This bed carries a dispensing table's rails and belt drive. Datum: rail seats, centre line, mid-length; u rearward, v left, w up, mm.
- Rails: 12 wide, 420 long, 76 apart, M3 every 25; one needs a locating edge.
- Cross members: tops at w −18, u −232/−80/140, M5 threads at v ±13; 5 mm dowels at u 140, v ±49.
- Motor below, u 195: pilot 38.1, M4 on a 47.14 square.
- Belt tensioner at w −13, u −204: M3 at v ±15; its axle tip needs an 11 mm hole.
- Home switch: M3 at u 222, v −23.5/−30.5; plug passes down at (215, −38.5), where a snap bush needs a 6.8 mm hole in the floor and room for its 8 mm flange.
- Deck sheets, 1.5 thick, slide in lengthwise: underside w 3.2, edges v ±56.
- Rail blocks reach v ±51.5; the saddle passes above w 13. Its belt clamp hangs to w −11, from v −14 to 3.
- End plates at u ±248: M4 at v ±30, w −9.
- Load 62 N; belt pull 126 N. 500 a year.

The section is the same along all 496 mm, so it is a 6063 extrusion, sawn to length. Only the rail seats and holes are machined. Both seats are milled in one clamping, which keeps them parallel.

Two ridges rise 13 mm from a 5 mm floor and carry the rails. They are extruded 1.5 mm too high. Milling them down leaves a 1.5 mm shoulder beside one rail, and that is its locating edge. The ridges also give depth to the M4 motor threads, 8.5 mm, which the floor alone could not hold.

Side walls 6 mm thick hold a groove for each deck, 2 mm high and 3.5 mm deep, with 2.5 mm of wall left behind it. They stop at 11.5 mm, 1.5 mm under the saddle, and stand 1.5 mm outside the blocks.

The M5 holes are countersunk, so that the heads lie flush in the floor: the belt clamp passes 2 mm above it.

The dowel hole at v 49 is round, 5.02 mm; the one at v −49 is a slot, 5.02 mm wide along u and 6 mm long across. With two round holes on m6 dowels, up to 5.012 mm thick, the 98 mm spacing of bed and cross member would have to agree within 0.008 mm, and some beds would not go on. The slot lets its dowel lie 0.5 mm off either way; the round hole sets the place and the slot the angle.

The model, in FreeCAD:

```python
"""Y bed."""

import FreeCAD as App
import Part
from FreeCAD import Vector

PITCH = {3: 0.5, 4: 0.7, 5: 0.8, 6: 1.0, 8: 1.25}
CLEAR = {3: 3.4, 4: 4.5, 5: 5.5, 6: 6.6}
DOWEL_SLIP, DOWEL_FLOAT = 5.02, 0.5  # slip fit, and how far the slot lets its dowel lie off either way
FOOT_H = 15
BASE_L = 508
CROSS_AT = (-232, -80, 140)
DECK_T, DECK_H, DECK_GROOVE, DECK_PLAY = 1.5, 136.2, 3.5, 0.5
HOME_LEAD_D = 6.8
BED_BACK, BED_FLOOR, RIDGE_IN, SHOULDER = -18, -13, 20, 1.5
Y_BED_W, Y_BED_WALL, Y_BED_RIM, Y_END_T = 118, 6, 11.5, 6
RAIL_W = 12
RAIL_PITCH = 25
Y_GAUGE = 76
END_SCREWS = [(-30, -9), (30, -9)]
MOTOR_HOLES = 47.14
MOTOR_PILOT = 38.1
AXLE_WAY = 11.5
TENSIONER_SCREWS = 30
SENSOR_Y, SENSOR_L, SENSOR_HOLE, SENSOR_SPAN, SENSOR_LEAD_Y = -27, 6, 10, 7, -38.5
Y_AXIS = dict(rail=420, motor=195, idler=-204, gauge=Y_GAUGE)
Y_SEAT_Z = 148
Y_BED_SCREWS, Y_BED_DOWELS = [(u, v) for u in CROSS_AT for v in (-13, 13)], (-49, 49)
DOWN = Vector(0, 0, -1)
UP = Vector(0, 0, 1)
LEFT = Vector(-1, 0, 0)
RIGHT = Vector(1, 0, 0)


def corners(wide, deep, x=0, y=0):
    return [(x + i * wide / 2, y + k * deep / 2) for i in (-1, 1) for k in (-1, 1)]


def slab(x0, x1, y0, y1, z0, z1):
    return Part.makeBox(x1 - x0, y1 - y0, z1 - z0, Vector(x0, y0, z0))


def drill(point, d, deep, way=DOWN):
    return Part.makeCylinder(d / 2, deep, Vector(*point), way)


def tap(point, d, deep, way=DOWN):
    """A blind thread, with its core hole three pitches deeper."""
    core = drill(Vector(*point) + way * deep, round(d - PITCH[d], 1), 3 * PITCH[d], way)
    return drill(point, d, deep, way).fuse(core)


def countersink(point, d, deep):
    head = Part.makeCone(1.12 * d, d / 2, 0.62 * d, Vector(*point), DOWN)
    return drill(point, CLEAR[d], deep).fuse(head)


def bed_section(x, wide, wall, rim, gauge):
    """Floor, two rail ridges, one with stock for a shoulder, and two walls; y across, z up from the rail seats."""
    side, inside = wide / 2, wide / 2 - wall
    edge = (gauge + RAIL_W) / 2
    points = [
        (-side, BED_BACK),
        (side, BED_BACK),
        (side, rim),
        (inside, rim),
        (inside, BED_FLOOR),
        (edge + SHOULDER, BED_FLOOR),
        (edge + SHOULDER, SHOULDER),
        (RIDGE_IN, SHOULDER),
        (RIDGE_IN, BED_FLOOR),
        (-RIDGE_IN, BED_FLOOR),
        (-RIDGE_IN, SHOULDER),
        (-edge, SHOULDER),
        (-edge, BED_FLOOR),
        (-inside, BED_FLOOR),
        (-inside, rim),
        (-side, rim),
    ]
    return Part.Face(Part.makePolygon([Vector(x, y, z) for y, z in points + points[:1]]))


def rail_holes(axis):
    count = round(axis["rail"] / RAIL_PITCH)
    return [((i - (count - 1) / 2) * RAIL_PITCH, k * axis["gauge"] / 2) for k in (-1, 1) for i in range(count)]


def sensor_spot(axis):
    """The home switch's near end, 2 beyond the rail's end."""
    return axis["rail"] / 2 + 2


def sensor_screws(axis):
    return [(sensor_spot(axis) + SENSOR_HOLE, SENSOR_Y + k * SENSOR_SPAN / 2) for k in (-1, 1)]


def lead_spot(axis):
    return sensor_spot(axis) + SENSOR_L / 2, SENSOR_LEAD_Y


def tensioner_spots(axis):
    return [(axis["idler"], k * TENSIONER_SCREWS / 2) for k in (-1, 1)]


def machine_bed(bed, axis, start, end):
    """Rail seats, one with a shoulder, and the holes for rails, motor, tensioner and home switch."""
    edge = axis["gauge"] / 2 + RAIL_W / 2
    bed = bed.cut(slab(start, end, -edge, edge, 0, SHOULDER))
    floor_t = BED_FLOOR - BED_BACK
    holes = [tap((x, y, 0), 3, 7.5) for x, y in rail_holes(axis)]
    holes += [tap((x, y, 0), 3, 5) for x, y in sensor_screws(axis)]
    holes += [drill((x, y, BED_FLOOR), 3, floor_t) for x, y in tensioner_spots(axis)]
    holes.append(drill((axis["motor"], 0, BED_FLOOR), MOTOR_PILOT + 0.1, floor_t))
    holes.append(drill((axis["idler"], 0, BED_FLOOR), AXLE_WAY, floor_t))  # room under the tip of the idler's axle
    holes.append(drill((*lead_spot(axis), BED_FLOOR), HOME_LEAD_D, floor_t))
    holes += [tap((x, y, BED_BACK), 4, 8.5, UP) for x, y in corners(MOTOR_HOLES, MOTOR_HOLES, axis["motor"])]
    return bed.cut(holes)


def tap_ends(start, end, spots, d, deep):
    return [tap((x, y, z), d, deep, way) for way, x in ((RIGHT, start), (LEFT, end)) for y, z in spots]


def slot(x, y, z, between, d, deep):
    """A slot along y, cut down from z."""
    r, half = d / 2, between / 2
    a, b = Vector(x + r, y - half, z), Vector(x + r, y + half, z)
    c, e = Vector(x - r, y + half, z), Vector(x - r, y - half, z)
    outline = Part.Wire([
        Part.LineSegment(a, b).toShape(),
        Part.Arc(b, Vector(x, y + half + r, z), c).toShape(),
        Part.LineSegment(c, e).toShape(),
        Part.Arc(e, Vector(x, y - half - r, z), a).toShape(),
    ])
    return Part.Face(outline).extrude(DOWN * deep)


Y_BED_L, Y_GROOVE = BASE_L - 2 * Y_END_T, FOOT_H + DECK_H - Y_SEAT_Z
start, end = -Y_BED_L / 2, Y_BED_L / 2
floor_t = BED_FLOOR - BED_BACK

bed = bed_section(start, Y_BED_W, Y_BED_WALL, Y_BED_RIM, Y_GAUGE).extrude(Vector(Y_BED_L, 0, 0))
groove_top = Y_GROOVE + DECK_T + DECK_PLAY
bed = bed.cut([
    slab(start, end, -Y_BED_W / 2, -Y_BED_W / 2 + DECK_GROOVE, Y_GROOVE, groove_top),
    slab(start, end, Y_BED_W / 2 - DECK_GROOVE, Y_BED_W / 2, Y_GROOVE, groove_top),
])
bed = machine_bed(bed, Y_AXIS, start, end)

# through the ridge, for the home switch's plug and bush
holes = [drill((*lead_spot(Y_AXIS), 0), HOME_LEAD_D + 1.8, -BED_FLOOR)]
holes.append(drill((CROSS_AT[-1], Y_BED_DOWELS[1], BED_FLOOR), DOWEL_SLIP, floor_t))
# a slot toward the round hole: it holds the angle but not the distance
holes.append(slot(CROSS_AT[-1], Y_BED_DOWELS[0], BED_FLOOR, 2 * DOWEL_FLOAT, DOWEL_SLIP, floor_t))
holes += [countersink((u, v, BED_FLOOR), 5, floor_t) for u, v in Y_BED_SCREWS]
holes += tap_ends(start, end, END_SCREWS, 4, 11.5)

result = bed.cut(holes).removeSplitter()
Part.show(result)
```
